The stator core of an eight-pole servo motor is a 60 mm stack of identical sheets. Design the sheet.

- Housing: aluminium, bore 98 H7. It must hold the stack by grip alone from cold to 90 °C. Aluminium outgrows steel by 0.0011 mm per kelvin on this diameter.
- Sheet outside diameters vary by −0.02 to +0.08 mm as the die wears.
- Rotor: 60.9 mm over its band; its magnets put about 0.82 T into the gap over 39° of each 45° pole.
- Winding: twelve coils, each spanning 45°, one coil side to a slot; 30 turns of 1 mm wire, dropped in by hand through the slot's mouth, with 0.25 mm film round them.
- The stack is welded along its back, and the beads must not touch the housing.
- 1.2 million a year.

Twelve coils with one side to a slot make 24 slots. At 1.2 million a year a progressive die is the clear choice, in 0.5 mm M400-50A, so 120 sheets make the stack.

The outside is 98.16 mm. The smallest sheet in the largest bore still has 0.105 mm of grip cold and 0.027 mm at 90 °C. The 62 mm bore leaves 0.55 mm to the rotor's band.

Teeth are 4.2 mm wide with parallel sides, so their flux density stays even: 0.82 × 8.1 / 4.2 = 1.6 T. The yoke behind the slots is 5.3 mm and also carries about 1.6 T. Slots have round bottoms that film can follow, and 2.2 mm mouths that pass the 1 mm wire.

Six grooves about 1 mm deep take the weld beads below the outside diameter. They lie behind teeth, where the yoke isn't narrowed by a slot.

The part in FreeCAD (millimetres):

```python
"""Stator lamination."""

import math
import FreeCAD as App
import Part
from FreeCAD import Vector

SHRINK_FIT = 0.16  # stator in its H7 seat; the loosest pair has 0.105 cold and lets go only at 114 C, above the frame's 90 C
STATOR_D = 98
SHEET = 0.5
STATOR_BORE, SLOTS, TOOTH_W = 62, 24, 4.2
SLOT_MOUTH, SLOT_NECK, SLOT_CENTRE = 2.2, 32, 40.6
SLOT_HALF = 180 / SLOTS
SLOT_R = SLOT_CENTRE * math.sin(math.radians(SLOT_HALF)) - TOOTH_W / 2
WELDS, WELD_NOTCH = 6, 3
ORIGIN, AXIS = Vector(0, 0, 0), Vector(0, 0, 1)


def tan(degrees):
    return math.tan(math.radians(degrees))


def polar(radius, angle):
    return radius * math.cos(math.radians(angle)), radius * math.sin(math.radians(angle))


def slot_flank(x):
    """Half the slot's width at x from the axis: the teeth have parallel sides."""
    return x * tan(SLOT_HALF) - TOOTH_W / 2 / math.cos(math.radians(SLOT_HALF))


def slot_face(start):
    """A round-bottomed slot on the x axis, from start outward, with its mouth into the bore."""
    dx, dy = polar(SLOT_R, 90 + SLOT_HALF)
    half = [
        (SLOT_CENTRE + dx, dy),
        (start, slot_flank(start)),
        (start, SLOT_MOUTH / 2),
        (start - SLOT_MOUTH, SLOT_MOUTH / 2),
    ]
    points = [Vector(x, y, 0) for x, y in half] + [Vector(x, -y, 0) for x, y in reversed(half)]
    sides = Part.makePolygon(points)
    bottom = Part.Arc(points[-1], Vector(SLOT_CENTRE + SLOT_R, 0, 0), points[0]).toShape()
    return Part.Face(Part.Wire(sides.Edges + [bottom]))


sheet = Part.makeCylinder((STATOR_D + SHRINK_FIT) / 2, SHEET)
# the bore's seam lies in a slot mouth
bore = Part.makeCylinder(STATOR_BORE / 2, SHEET).rotated(ORIGIN, AXIS, SLOT_HALF)

slot = slot_face(SLOT_NECK).extrude(Vector(0, 0, SHEET))
slots = [slot.rotated(ORIGIN, AXIS, SLOT_HALF + i * 360 / SLOTS) for i in range(SLOTS)]

# grooves for the weld beads, behind teeth
notch = Part.makeCylinder(WELD_NOTCH / 2, SHEET, Vector(STATOR_D / 2 + WELD_NOTCH / 6, 0, 0))
notches = [notch.rotated(ORIGIN, AXIS, i * 360 / WELDS) for i in range(WELDS)]

result = sheet.cut([bore] + slots + notches).removeSplitter()
Part.show(result)
```
